Design the support that carries a boat model's landing deck out behind its hull. Take the deck's aft edge on the centre line as datum, y forward. The deck is a 1.5 mm sheet, 284 mm wide, held by M3 screws at (0, 297), (±96, 400) and (±126, 207); two M2.5 rail posts pass through at (±135, 283). The hull's stern wall, which slopes aft by 12° on its way down, meets the support at y 310. From there the hull's sides widen forward, from 56 mm off centre to 85 mm at y 448. A cross web, 1.5 mm thick with its forward face at y 304, ties the support to the stern wall and will be made as deep as the support. Someone may lift the boat by the deck's aft edge with 55 N. Water lies about 90 mm below; two a year.

The 55 N acts 304 mm behind the web, so the support must take 16.7 N·m there. A flat sheet would bend, so I fold 1.2 mm 5052 down into skirts 28 mm deep. The two skirts alone have a section modulus of 314 mm³, which gives 53 MPa.

On each side, one skirt runs straight from y 174 to the web. A second starts on the web's other face and slants in to the hull's side at y 448, where a 5 mm tongue reaches past the fold for the weld. With the web between them they act as one beam. The top is notched round the hull, and has a 190 × 84 mm window.

The five deck screws get 4.2 mm holes for self-clinching nuts, so the deck is screwed on from above. The rail posts pass through 2.9 mm holes. The long cut edges are broken by 0.2 mm for the hands.

The model, in CadQuery:

```python
"""Pad bearer. On each side two skirts are welded to the web between them, and the forward one to the hull's side: one beam from end to end.

y runs forward from the landing deck's aft edge; z = 0 is the support's top, on which that deck lies.
"""

from math import cos, radians, tan
import cadquery as cq

THIN, SHEET, PLATE = 1.2, 1.5, 3  # aluminium sheet; bends have an inside radius of one thickness
WELD_GAP = 0.1
EDGE_BREAK = 0.2  # brushed onto the cut edges of large sheets that a hand meets
CLEAR = {2.5: 2.9, 3: 3.4, 4: 4.5, 5: 5.5}  # ISO 273 clearance holes
CLINCH = {3: 4.2, 4: 5.4}
GASKET_GAP = 2
DECK_HALF = 107
DECK_BOTTOM = 250
STERN_Y = 312
KNUCKLE_Y = 550
TAPER = 12
SEAM_RISE = 3.5
TRANSOM_RAKE = 12
HEAD_Z = DECK_BOTTOM - GASKET_GAP  # top of the plate that closes the hull above, from the keel
STRUT_TOP = HEAD_Z - SHEET
PAD_HALF = 142
PAD_WING_Y = 445
PAD_Z = 254
BEARER_AFT, BEARER_FORE, BEARER_DEPTH, BEARER_RAKE, BEARER_TONGUE = 173, 448, 28, 22, 5
PAD_SCREWS = [(0, 297), (96, 400), (-96, 400), (126, 207), (-126, 207)]
RAIL_X = 135
POST_Y = 283


def mirrored(points):
    """A starboard half outline, closed by its port half."""
    return [*points, *[(-x, y) for x, y in points[::-1] if x]]


def half_beam(y, inset=0):
    """Half the width of the hull and the boat's own deck at a station, less an inset square to the side."""
    return min(DECK_HALF - inset, DECK_HALF - (KNUCKLE_Y - y) * tan(radians(TAPER)) - inset / cos(radians(TAPER)))


def seam_z(y):
    """The top edge of the hull's sides."""
    return STRUT_TOP + max(KNUCKLE_Y - y, 0) * tan(radians(SEAM_RISE))


def transom_y(z):
    return STERN_Y - (seam_z(STERN_Y) - z) * tan(radians(TRANSOM_RAKE))


def pad_notch(gap):
    """The starboard half of the notch that fits round the hull, from its open end."""
    return [(half_beam(y, -gap), y) for y in (PAD_WING_Y, transom_y(PAD_Z - PLATE) - gap)]


def bearer_web_y():
    """The forward face of the bearer's web, whose foot meets the raked transom."""
    return transom_y(PAD_Z - SHEET - BEARER_DEPTH) - WELD_GAP


brushed = True

fold, web = 2 * THIN, bearer_web_y()
knee = cq.Vector(PAD_HALF - THIN, web + WELD_GAP, 0)  # the forward skirt's inner face
tip = cq.Vector(half_beam(BEARER_FORE, -WELD_GAP), BEARER_FORE, 0)
way = (tip - knee).normalized()
out = way.cross(cq.Vector(0, 0, 1))
folds = [
    (cq.Vector(PAD_HALF - fold, BEARER_AFT + 1, 0), cq.Vector(PAD_HALF - fold, web - SHEET - WELD_GAP, 0)),
    (knee - out * THIN, tip - out * THIN - way * BEARER_TONGUE),
]
edge = [(PAD_HALF - fold, BEARER_AFT), *[(point.x, point.y) for point in (folds[0][1], *folds[1])]]

bearer = (
    cq.Workplane("XY")
    .polyline(mirrored([(0, BEARER_AFT), *edge, (half_beam(edge[-1][1], -WELD_GAP), edge[-1][1]), pad_notch(WELD_GAP)[1]]))
    .close()
    .pushPoints(PAD_SCREWS)
    .circle(CLINCH[3] / 2)
    .pushPoints([(RAIL_X, POST_Y), (-RAIL_X, POST_Y)])
    .circle(CLEAR[2.5] / 2)
    .extrude(-THIN)
)
window = cq.Workplane("XY", origin=(0, 235, 0)).rect(190, 84).extrude(-THIN).edges("|Z").fillet(20)
bearer = bearer.cut(window)

# the tongue that runs on past the fold to the hull's side
skirts = (
    cq.Workplane(cq.Plane(tip, way, out))
    .moveTo(-BEARER_TONGUE, -BEARER_DEPTH)
    .rect(BEARER_TONGUE, BEARER_DEPTH - fold - THIN, centered=False)
    .extrude(THIN)
)
for start, end in folds:
    run = end - start
    skirt = (
        cq.Workplane(cq.Plane(start, run.cross(cq.Vector(0, 0, 1)), run * -1))
        .moveTo(fold, -BEARER_DEPTH)
        .lineTo(fold, -fold)
        .tangentArcPoint((0, 0), relative=False)
        .lineTo(-0.3, 0)
        .lineTo(-0.3, -THIN)
        .lineTo(0, -THIN)
        .tangentArcPoint((THIN, -fold), relative=False)
        .lineTo(THIN, -BEARER_DEPTH)
        .close()
        .extrude(-run.Length)
    )
    skirts = skirts.union(skirt)

# the skirt's raked end
rake = (
    cq.Workplane("YZ")
    .polyline([(BEARER_AFT, -4), (BEARER_AFT + 1, -4), (BEARER_AFT + BEARER_RAKE, -BEARER_DEPTH), (BEARER_AFT, -BEARER_DEPTH)])
    .close()
    .extrude(PAD_HALF)
)
skirts = skirts.cut(rake)
bearer = bearer.union(skirts).union(skirts.mirror("YZ"))

if brushed:  # the skirts' short ends lie in welds
    bearer = (
        bearer.edges()
        .filter(lambda e: e.Length() > BEARER_DEPTH)
        # the skirts' feet and raked ends, and the sheet's rim and window inboard of the folds
        .filter(lambda e: e.Center().z < -BEARER_DEPTH / 3 or abs(e.Center().x) < 100)
        .chamfer(EDGE_BREAK)
    )

result = bearer
```
